This part frames a hatch in the curved roof of an unmanned aeroplane, supports the closed hatch from below and carries the fixed half of its hinge. Measured aft from the hatch's front edge, the hatch is 234 mm long, 176 mm wide in front and 112 mm behind, and lies flush in a 1.5 mm ASA skin; the hinge axis is at 235 mm, its two M2.5 screws are at 244 mm and 7 mm either side of the centre, a latch body ends 15 mm ahead of the edge and a joint ring begins at 251 mm. The hatch opens by 105°, its rear corners swinging forward below the skin, while suction at 120 km/h pulls on it with 23 N, half of that at the hinge; we need 200 a year.

The rim must match the inside of a doubly curved roof, so it is vacuum-formed from 1.5 mm ASA and bonded under the skin with a 0.15 mm glue line. It laps the skin by at least 9 mm at the front and sides.

Its opening lies 10 mm inside the hatch's edge at the front and sides, which leaves a ledge for the hatch to rest on. The ledge stops 38 mm ahead of the hatch's rear edge. There the opening widens to 123 mm, because the hatch's corners swing down through that space.

Behind the opening a 14 mm band remains. It doubles the skin under the hinge and has two 2.7 mm holes for its screws, which share about 12 N. The band ends 1 mm ahead of the joint ring.

The model, in CadQuery:

```python
"""Rear hatch rim, in the aeroplane's frame: y runs aft, with the hatch's front edge at y = 787; x = 0 is the centre and z points up."""

import math
import cadquery as cq

WALL = 1.5
GLUE = 0.15  # bond line between a skin and what it is laid on
BODY_ROWS = [
    (-8, 55, 437, 327, 382, 2, 2, 2, 2),
    (0, 58, 440, 324, 382, 2, 2, 2, 2),
    (9, 65, 442, 321, 382, 2.05, 2.05, 2.05, 2.05),
    (20, 86, 444, 317, 382, 2.3, 2.2, 2.3, 2.2),
    (33, 110, 447, 311, 382, 2.8, 2.6, 2.7, 2.5),
    (46, 126, 451, 305, 382, 3.2, 2.9, 3, 2.7),
    (62, 136, 455, 297, 382, 3.5, 3.1, 3.2, 2.9),
    (84, 141, 460, 287, 382, 3.7, 3.1, 3.3, 2.9),
    (160, 144, 475, 262, 382, 4, 2.8, 3.5, 2.8),
    (255, 145, 491, 244, 382, 4.4, 2.5, 3.7, 2.8),
    (350, 146, 511, 238, 382, 6.5, 2.2, 3.8, 2.8),
    (450, 146, 529, 238, 382, 9, 2, 3.8, 2.8),
    (550, 145, 534, 241, 380, 10, 2, 3.8, 2.8),
    (650, 142, 526, 246, 377, 8.5, 2, 3.7, 2.8),
    (750, 135, 510, 253, 373, 6, 2, 3.5, 2.7),
    (850, 125, 489, 261, 369, 3.8, 2, 3.1, 2.5),
    (950, 111, 468, 269, 364, 2.6, 2, 2.7, 2.3),
    (1058, 96, 447, 276, 360, 2.1, 2, 2.4, 2.2),
    (1110, 88, 439, 279, 358, 2.05, 2, 2.4, 2.2),
]
SEAM_DRAFT = (0.6, 22)  # the flat sides, top and belly fall away so much over so far from their parting lines
REAR_HATCH = (787, 1021, 88, 56)  # front, rear, half width at the front and at the rear
HATCH_R, LEDGE, LAP, RIM_FEET = 10, 10, 10, 416  # corner; a rim's ledge, its lap under the skin and the level that it ends on
HINGE_Y = 1022
HINGE_LEAF = 15
HINGE_HOLES = (7, 9)


def sin(degrees):
    return math.sin(math.radians(degrees))


def cos(degrees):
    return math.cos(math.radians(degrees))


def mix(a, b, share):
    return a + (b - a) * share


def ease(value, start, end):
    t = min(max((value - start) / (end - start), 0), 1)
    return t * t * (3 - 2 * t)


def fair(rows, knots):
    """A function that runs smoothly through the rows, which stand at the knots."""
    steps = [b - a for a, b in zip(knots, knots[1:])]
    rates = [[(v - u) / h for u, v in zip(a, b)] for a, b, h in zip(rows, rows[1:], steps)]
    inner = [[(p * k + q * h) / (h + k) if p * q else 0 for p, q in zip(a, b)] for a, b, h, k in zip(rates, rates[1:], steps, steps[1:])]
    slopes = [rates[0], *inner, rates[-1]]

    def row(s):
        k = min(max(sum(knot <= s for knot in knots) - 1, 0), len(steps) - 1)
        t, h = (s - knots[k]) / steps[k], steps[k]
        return [(1 + 2 * t) * (1 - t) ** 2 * a + t * (1 - t) ** 2 * h * p + t * t * (3 - 2 * t) * b + t * t * (t - 1) * h * q
                for a, b, p, q in zip(rows[k], rows[k + 1], slopes[k], slopes[k + 1])]
    return row


def oval(angle, above, below):
    """Across and up, -1 to 1, on a section that is fuller than an ellipse; the angle runs from the top."""
    across, up = sin(angle), cos(angle)
    side, crown = above if up > 0 else below
    r = 1.2
    for _ in range(12):
        p, q = abs(r * up) ** side, abs(r * across) ** crown
        r -= r * (p + q - 1) / (side * p + crown * q)
    return r * across, r * up


BODY_KNOTS = [0]
for a, b in zip(BODY_ROWS, BODY_ROWS[1:]):
    BODY_KNOTS.append(BODY_KNOTS[-1] + math.hypot(b[0] - a[0], b[1] - a[1]))
body_row = fair(BODY_ROWS, BODY_KNOTS)


def body_point(s, angle):
    y, half, top, bottom, mid, *full = body_row(s)
    across, up = oval(angle, full[:2], full[2:])
    high, draft = top - mid if up > 0 else mid - bottom, SEAM_DRAFT[0] * ease(y, 20, 70) * (1 - ease(y, 850, 1020))
    return cq.Vector(across * (half - draft * math.tanh(abs(up) * high / SEAM_DRAFT[1])), y, mid + up * (high - draft * math.tanh(abs(across) * half / SEAM_DRAFT[1])))


def outward(point, s, angle):
    along, around = point(s + 0.5, angle) - point(s - 0.5, angle), point(s, angle + 0.2) - point(s, angle - 0.2)
    return around.cross(along).normalized()


def hull(point, start, end, count, inset, arc, back, step=5.625):
    """The solid through evenly spaced sections of a surface, moved inward along its normal by inset.
    Each section is an arc, closed by straight lines that run back from its ends."""
    wires, steps = [], round((arc[1] - arc[0]) / step)
    for i in range(count):
        s, points = mix(start, end, i / (count - 1)), []
        axis = (point(s, 0) - point(s, 180)).cross(cq.Vector(1, 0, 0)).normalized()
        for k in range(steps + 1):
            way = outward(point, s, arc[0] + k * step)
            if i in (0, count - 1):  # the end sections stay flat
                way = way - axis * way.dot(axis)
            points.append(point(s, arc[0] + k * step) - way * inset)
        corners = [points[-1], points[-1] + cq.Vector(back), points[0] + cq.Vector(back), points[0]]
        edges = [cq.Edge.makeSpline(points, parameters=list(range(steps + 1)))]
        edges += [cq.Edge.makeLine(a, b) for a, b in zip(corners, corners[1:])]
        wires.append(cq.Wire.assembleEdges(edges))
    return cq.Solid.makeLoft(wires)


def roof_body(inset=0.0):
    """The top of the fuselage, from side to side."""
    return hull(body_point, BODY_KNOTS[9] - 12, BODY_KNOTS[-1], 24, inset, (-73.125, 73.125), (0, 0, -30))


def roof_seat(x, y):
    """The plane on the roof above a point; its z points out of the body."""
    body = roof_body()
    ray = cq.Edge.makeLine(cq.Vector(x, y, 700), cq.Vector(x, y, RIM_FEET))
    top = max(ray.intersect(body).Vertices(), key=lambda v: v.Z)
    skin = min(body.Faces(), key=lambda f: f.distance(top))
    normal = skin.normalAt(top.Center())
    return cq.Plane(top.Center(), cq.Vector(0, 1, 0).cross(normal), normal)


def hatch_prism(hatch, margin, height, corner=HATCH_R):
    front, rear = hatch[0] - margin, hatch[1] + margin
    wide, narrow = hatch[2] + margin, hatch[3] + margin
    middle = ((wide + narrow) / 2 + 2, (front + rear) / 2)
    return (
        cq.Workplane("XY", origin=(0, 0, RIM_FEET))
        .moveTo(-wide, front)
        .lineTo(wide, front)
        .threePointArc(middle, (narrow, rear))
        .lineTo(-narrow, rear)
        .threePointArc((-middle[0], middle[1]), (-wide, front))
        .close()
        .extrude(height)
        .edges("|Z")
        .fillet(corner)
    )


height = 600 - RIM_FEET
hatch_front, hatch_rear, front_half, rear_half = REAR_HATCH
front, rear = hatch_front - LAP, hatch_rear + HINGE_LEAF + 1
blank = (
    cq.Workplane("XY", origin=(0, (front + rear) / 2, RIM_FEET))
    .rect(2 * (front_half + LAP), rear - front)
    .extrude(height)
)

# no ledge where the hatch's corners swing forward
corner_relief = (
    cq.Workplane("XY", origin=(0, hatch_rear - 18, RIM_FEET))
    .rect(2 * rear_half + 11, 40)
    .extrude(height)
    .edges("|Z")
    .fillet(5)
)

# the two screws of the hinge's leaf on the fuselage
screws = (
    cq.Workplane(roof_seat(0, HINGE_Y))
    .workplane(offset=-6)
    .pushPoints([(side * HINGE_HOLES[0], HINGE_HOLES[1]) for side in (1, -1)])
    .circle(2.7 / 2)
    .extrude(8)
)

inset = WALL + GLUE
result = (
    blank
    .cut(hatch_prism(REAR_HATCH, -LEDGE, height))
    .cut(corner_relief)
    .intersect(cq.Workplane(obj=roof_body(inset)))
    .cut(cq.Workplane(obj=roof_body(inset + WALL)))
    .cut(screws)
)
```
